This is the visible cover over the front half of a round floor robot, 50,000 a year. Origin on the floor under the robot's centre, nose toward −y, z up, mm.
- Lies on a flat deck at z = 74.8 that ends at radius 134.5.
- Hides the gap to the bumper. The bumper's top flange has an inner radius of 138 and its upper face at z = 74.1, and slides 3 mm rearward.
- Meets a removable lid along y = 0.
- Traps a button surround: two 13 mm radii about (±14, −69), joined by tangents, with a foot flange 1.3 wider and 1 thick on the deck.
- Fixed at (±22, −116) and (±104, −40), where the deck has seats at z = 69, 1.6 thick and sunk in wells 5.8 across, with 2.4 holes for 2.2 × 6.5 tapping screws from below.
- No fastener may show.
- A hand leans on it with 100 N at (0, −30).

A scratch-prone, visible plate that takes a hand's weight suits PC-ABS, moulded 2.2 mm thick. It lies flat on the deck, which shares the load.

Its radius is 139 mm, so it overhangs the deck by 4.5 mm and covers the bumper's flange by 1 mm at rest. The flange slides beneath it with 0.7 mm to spare. The curved edge is rounded by 1.2 mm.

Four bosses, 5 mm across at the end, reach down 5.8 mm to the seats and take thread-forming screws from below. The top stays unbroken.

The opening clears the surround by 0.15 mm. A recess under its edge, 1.05 mm deep, holds the 1 mm flange down with almost no rattle. Half a gap is left at the lid: the straight edge stops 0.25 mm short of y = 0. The mould fills through a film gate on that edge, which keeps its own mark off the face. Two others remain: the melt parts round the opening and leaves a weld line from there to the nose, and the bosses' walls, 1.7 mm at the root under a 2.2 mm plate, can draw faint sinks. The face needs a fine grain to hide both.

The model, in build123d:

```python
"""Top panel."""

from math import acos, atan2, cos, degrees, dist, radians, sin, tan
from build123d import *

DRAFT = 0.6
LEAN = tan(radians(DRAFT))
BOSS_D = 5.0
PILOT_D = 1.75
GATE_ROOM = 0.7
R = 151.5
DECK_TOP = 74.8
PANEL_TOP = 77
PANEL_R = 139
PANEL_SCREWS, DIMPLE_Z = [(22, -116), (104, -40)], 69  # each on both sides
BUTTON_X = 14
BUTTON_Y = -69
SURROUND_R = 13


def polar(r, angle, about=(0, 0)):
    return about[0] + r * cos(radians(angle)), about[1] + r * sin(radians(angle))


def both_sides(places):
    return [(side * x, y) for x, y in places for side in (-1, 1)]


def disc(d, at=(0, 0)):
    with BuildSketch(mode=Mode.PRIVATE) as sketch:
        with Locations(at):
            Circle(d / 2)
    return sketch.face()


def poly(points, r=0, only=None):
    """A polygon with all its corners rounded by r, or only those with the given numbers."""
    clockwise = sum(a[0] * b[1] - b[0] * a[1] for a, b in zip(points, [*points[1:], points[0]])) < 0
    with BuildSketch(mode=Mode.PRIVATE) as sketch:
        add(Face(Wire.make_polygon(points[::-1] if clockwise else points)))
        if r:
            fillet([sketch.vertices().sort_by_distance(points[k])[0] for k in only] if only else sketch.vertices(), r)
    return sketch.face()


def rect(x0, x1, y0, y1, r=0):
    return poly([(x0, y0), (x1, y0), (x1, y1), (x0, y1)], r)


def link(a, ra, b, rb=None):
    """The outline round two circles."""
    rb = rb or ra
    way, spread = degrees(atan2(b[1] - a[1], b[0] - a[0])), degrees(acos((ra - rb) / dist(a, b)))
    p, q, s, t = polar(ra, way + spread, a), polar(ra, way - spread, a), polar(rb, way - spread, b), polar(rb, way + spread, b)
    with BuildSketch(mode=Mode.PRIVATE) as sketch:
        with BuildLine():
            ThreePointArc(p, polar(ra, way + 180, a), q)
            Line(q, s)
            ThreePointArc(s, polar(rb, way, b), t)
            Line(t, p)
        make_face()
    return sketch.face()


def prism(sketch, z0, z1, draft=DRAFT, on=Plane.XY, r=0):
    """The sketch drawn from z0 to z1 along the plane's normal, narrowing toward z1 by the draft, and rounded there by r."""
    face = sketch if sketch.normal_at().Z > 0 else -sketch
    solid = extrude(face, abs(z1 - z0), dir=(0, 0, 1), taper=draft, mode=Mode.PRIVATE).solid()
    if r:
        solid = solid.fillet(r, solid.faces().sort_by(Axis.Z)[-1].edges())
    return (solid if z1 > z0 else solid.mirror(Plane.XY)).moved(on.offset(z0).location)


def spun(profile, at=(0, 0), on=Plane.XY, start=0, arc=360):
    """A profile of (radius, height) points, or a sketch of it, turned about the plane's normal."""
    face = profile if isinstance(profile, Face) else poly(profile)
    solid = revolve(face.moved(Plane.XZ.location), Axis.Z, arc, mode=Mode.PRIVATE).solid()
    return solid.moved(on.location * Location((*at, 0), start))


def pad(sketches, z0, z1, draft=DRAFT, on=Plane.XY, mode=Mode.ADD, r=0):
    add([prism(s, z0, z1, draft, on, r) for s in (sketches if isinstance(sketches, list) else [sketches])], mode=mode)


def pocket(sketches, z0, z1, draft=DRAFT, on=Plane.XY, r=0):
    """Cut from the mouth z0 to the floor z1, which meets the sides in a radius r."""
    pad(sketches, z0, z1, draft, on, Mode.SUBTRACT, r)


def bosses(places, z0, z1, d=BOSS_D, draft=DRAFT, on=Plane.XY):
    """Round posts, d across at their free end z1."""
    pad([disc(d + 2 * abs(z1 - z0) * tan(radians(draft)), p) for p in places], z0, z1, draft, on)


def pilot(at, z0, z1, d=PILOT_D, on=Plane.XY):
    """A cored hole with a lead-in at the mouth z0."""
    way = 1 if z1 > z0 else -1
    return spun([(0, z0), (d / 2 + 0.3, z0), (d / 2 + 0.02, z0 + way * 0.3), (d / 2 + 0.02 - abs(z1 - z0) * LEAN, z1), (0, z1)], at, on)


def pilots(places, z0, z1, d=PILOT_D, on=Plane.XY):
    add([pilot(p, z0, z1, d, on) for p in places], mode=Mode.SUBTRACT)


def top_half(way):
    """Half of the round top, with its rounded edge."""
    with BuildPart(mode=Mode.PRIVATE) as part:
        pad(disc(2 * PANEL_R), DECK_TOP, PANEL_TOP)
        fillet(part.edges().sort_by(Axis.Z)[-1], 1.2)
        pocket(rect(-R, R, *sorted((way * 0.25, -way * R))), PANEL_TOP, DECK_TOP - 1)
    return part.part


def surround_outline(more=0):
    return link((-BUTTON_X, BUTTON_Y), SURROUND_R + more, (BUTTON_X, BUTTON_Y))


with BuildPart() as part:
    add(top_half(-1))
    pocket(surround_outline(0.15), DECK_TOP, PANEL_TOP, 0)
    pocket(surround_outline(1.3 + GATE_ROOM), DECK_TOP, DECK_TOP + 1.05)
    bosses(both_sides(PANEL_SCREWS), DECK_TOP, DIMPLE_Z)
    pilots(both_sides(PANEL_SCREWS), DIMPLE_Z, DECK_TOP + 0.4)

result = part.part
```
